Two links connect one slider to the two jaws of a cardboard toy gripper. They are to be the same piece, one of them turned over.

Datum: the slider's post; x toward the jaw's post, 61.7 mm away. Both posts have 5 mm barrels. The links cross on the slider's post, one on top of the other, and each has 1.6 mm of height there. They lie above the jaws. There the lower link shares its level with the screw head on its jaw's pivot, 12 mm across and 1 mm high, and must clear it. With the jaws shut, the head's centre is 35.4 mm along x from the slider's post and 11.4 mm to the side, toward the gripper's middle.

The slider pushes forward with up to 3 N, shared by both links, which stand at about 44° to its way. Each therefore takes about 2.1 N of compression and swings by only a few degrees. The toy is used indoors. That makes 40,000 links a year.

With 2.1 N of compression over 62 mm, a single flat ply is enough. The link is 1.5 mm card with its flutes lengthwise, the direction in which it is pushed.

It is 19 mm wide at the slider's post, so each 5.3 mm hole has nearly 7 mm of board round it and does not tear out when a child forces the jaws. The ends are rounded and can swing past their neighbours without catching. Toward the jaw the outline swells to one side in a knee with a radius of 11 mm. The knee points outward and leads the link round the pivot's screw head. With the jaws shut, a straight strip of this width would run 9.5 + 6 - 11.4 = 4.1 mm into the head; the bent one passes it with 1.8 mm to spare.

There is no fold, so the piece can be turned over. One blank serves both jaws, with the knees pointing opposite ways, and there is no left and right to mix up in the pack. A steel-rule die cuts it in one stroke.

CAD program (CadQuery, mm):

```python
"""Jaw link."""

from math import acos, atan2, cos, degrees, dist, radians, sin
import cadquery as cq

T = 1.5
LINK_W = 19
PIVOT_D = 5.3
SLIDER_AT = 88
JAW_PIVOT, JAW_OPEN = (130, 14.5), 20.5
JAW_PIN = (12, 26)
JAW_LINK_KNEE, JAW_LINK_KNEE_R = (57, 10), 11


def turned(point, angle, origin=(0, 0)):
    """A point of a plane, turned about zero and then moved to origin."""
    c, s = cos(radians(angle)), sin(radians(angle))
    return origin[0] + point[0] * c - point[1] * s, origin[1] + point[0] * s + point[1] * c


def bearing(start, end):
    return degrees(atan2(end[1] - start[1], end[0] - start[0]))


JAW_PIN_AT = turned(JAW_PIN, JAW_OPEN, JAW_PIVOT)
JAW_LINK_L = dist((SLIDER_AT, 0), JAW_PIN_AT)


def bar(start, end, start_r, end_r=None):
    """Two rounds, joined by their tangents."""
    end_r = end_r or start_r
    way, spread = bearing(start, end), degrees(acos((start_r - end_r) / dist(start, end)))
    a = [turned((start_r, 0), way + angle, start) for angle in (spread, 180, -spread)]
    b = [turned((end_r, 0), way + angle, end) for angle in (-spread, 0, spread)]
    return (
        cq.Workplane("XY")
        .moveTo(*a[0])
        .threePointArc(a[1], a[2])
        .lineTo(*b[0])
        .threePointArc(b[1], b[2])
        .close()
        .extrude(T)
    )


result = (
    bar((0, 0), JAW_LINK_KNEE, LINK_W / 2)
    .union(bar(JAW_LINK_KNEE, (JAW_LINK_L, 0), JAW_LINK_KNEE_R, LINK_W / 2))
    .faces(">Z")
    .workplane(origin=(0, 0, T))
    .pushPoints([(0, 0), (JAW_LINK_L, 0)])
    .hole(PIVOT_D)
)
```
